An underwater camera looks out through this piece at 200 m, with 2 MPa of water in front and air behind. Its housing has a 76 mm bore, chamfered to 77 mm at the mouth, and a flat rim 82.6 mm across. Taking the mouth as datum, the lens stands 7.5 mm inside. A threaded ring with an 82.4 mm pocket and a 62 mm opening holds the piece against the rim. It must be clear over that opening, seal without glue so that the camera can be reached, and survive sea water. Make 40 a year.

Cast acrylic is clear, doesn't corrode and can be turned and polished in the workshop, with no glass to grind.

The form is a stepped disc. An 82 mm flange, 10 mm thick, rests on the housing's rim; a 75.9 mm spigot reaches 6.5 mm into the bore and stays 1 mm short of the lens. A groove round the spigot holds an O-ring of 2 mm cord, squeezed by 25%. The water pushes the flange on to the rim, so the ring in front only has to hold it at the surface.

The spigot is solid, which makes the middle 16.5 mm thick. As a simply supported disc it bends to 1.26 x 2 x 38.5² / 16.5² = 14 MPa. A plain 10 mm disc would reach 37 MPa, too much for acrylic under lasting load.

The part in FreeCAD (millimetres):

```python
"""Main window."""

import FreeCAD as App
import Part
from FreeCAD import Vector

EYE_D = 84
EYE_GLASS = 10
EYE_WALL = 4
WINDOW_SPIGOT = 6.5
UP = Vector(0, 0, 1)


def section(points):
    """Half section of a turned piece from (diameter, z)."""
    corners = [Vector(d / 2, 0, z) for d, z in points]
    return Part.Face(Part.makePolygon(corners + corners[:1]))


def seal_groove(d, z, way):
    """Groove for an O-ring of 2 mm cord that seals in a bore of d; z is its middle."""
    return [(d - 0.1, z - way * 1.4), (d - 3, z - way * 1.4), (d - 3, z + way * 1.4), (d - 0.1, z + way * 1.4)]


def window_profile(d, glass):
    bore = d - 2 * EYE_WALL
    return [(0, -WINDOW_SPIGOT), (bore - 1.1, -WINDOW_SPIGOT), (bore - 0.1, 0.5 - WINDOW_SPIGOT)] + seal_groove(bore, -3.2, 1) + [(bore - 0.1, 0), (d - 2, 0), (d - 2, glass), (0, glass)]


points = window_profile(EYE_D, EYE_GLASS)

result = section(points).revolve(Vector(0, 0, 0), UP, 360)
Part.show(result)
```
